Each arm of a folding toy quadcopter is swung open through 90° and held there by this part; with four a craft, 400,000 are needed a year. It sits round a 1.2 mm hinge pin, in a space 6 mm long and 2.8 mm across. From the pin, with the arm open, it can bear on an upright body wall 3.1 mm inward, at 6.7 mm below, and under the arm's skin 2.9 mm outward and 3.3 mm above. The arm's weight pulls it down with 1 N·mm, and a landing adds 0.49 N·mm of energy, which must be absorbed within 10°. The arm may stay folded for months, indoors.

Absorbing 0.49 N·mm in 10° (0.175 rad) takes 2.8 N·mm, and the arm's weight another 1, so at least 3.8 N·mm is needed when open. A torsion spring on the pin fits the space and needs no further part to guide it.

Music wire of 0.4 mm is coiled to a mean diameter of 2.3 mm with twelve turns, about 5.5 mm long. Its rate is close to 2.8 N·mm per radian. Wound up by 110° it gives about 5.5 N·mm open, and at 200°, folded, about 10. The program draws it as fitted with the arm open, at 12.1 turns; it must be coiled with 110° less, 11.8 turns when free, or it would give no torque there.

With a factor of 1.15 for the coil's curvature, the bending stress is then 1.15 × 32 × 10 / (π × 0.4³) = 1,830 MPa, against roughly 2,500 MPa tensile strength. Any set after months of storage is to be tested. Fewer turns would raise the folded torque and this stress. Both legs are straight and leave the coil at a tangent, so they need no hooks.

CAD program (build123d, mm):

```python
"""Arm spring, drawn as fitted with the arm open: already wound up by 110° from its free shape. About the pin's axis, x outward and z up; folding the arm winds it tighter."""

import math
from build123d import *

EGG_R, EGG_H = 25, 64
EQUATOR = EGG_H / 2
PLATE = 1
BACK_X = 12.4
HINGE_X = 15.5
HINGE_Z = 53.5
EYE_HALF = 3
COIL_WIRE = 0.4
COIL_R = 1.15
COIL_PITCH = 0.42
COIL_TURNS = 12
BODY_LEG_Z, ARM_LEG_X = 46.8, 18.4  # where its legs bear
ARM_AXIS_Z, ARM_MID_X = HINGE_Z - HINGE_X, HINGE_X + HINGE_Z - EQUATOR  # the arm's skin is cut from an egg-shaped body; the egg's centre, swung out with the open arm


def arm_z(x, inset, y=0):
    """Height of the open arm's skin, or of a surface that far under it."""
    return ARM_AXIS_Z + math.sqrt((EGG_R - inset) ** 2 * (1 - ((x - ARM_MID_X) / (EQUATOR - inset)) ** 2) - y**2)


def coil_leg(tip, way):
    """Where a leg to that tip leaves the coil (degrees about the pin), and its length."""
    x, z = tip[0] - HINGE_X, tip[1] - HINGE_Z
    return math.degrees(math.atan2(z, x) + way * math.acos(COIL_R / math.hypot(x, z))), math.sqrt(x * x + z * z - COIL_R**2)


BODY_LEG = (BACK_X + COIL_WIRE / 2 + 0.04, BODY_LEG_Z)
ARM_LEG = (ARM_LEG_X, arm_z(ARM_LEG_X, PLATE + COIL_WIRE / 2, EYE_HALF - COIL_WIRE / 2))
COIL_START, BODY_LEG_L = coil_leg(BODY_LEG, -1)
COIL_END, ARM_LEG_L = coil_leg(ARM_LEG, 1)
COIL_ANGLE = 360 * COIL_TURNS + (COIL_START - COIL_END) % 360
COIL_L = COIL_PITCH * COIL_ANGLE / 360

start = math.radians(COIL_START)
with BuildLine() as path:
    coil = Helix(COIL_PITCH, COIL_L, COIL_R)
    Line(coil @ 0 - (coil % 0) * BODY_LEG_L, coil @ 0)
    Line(coil @ 1, coil @ 1 + (coil % 1) * ARM_LEG_L)
way = Plane((0, -COIL_L / 2, 0), x_dir=(math.cos(start), 0, math.sin(start)), z_dir=(0, 1, 0)) * Wire(path.edges())
with BuildPart() as spring:
    with BuildSketch(Plane(way @ 0, z_dir=way % 0)):
        Circle(COIL_WIRE / 2)
    sweep(path=way)

result = spring.part
```
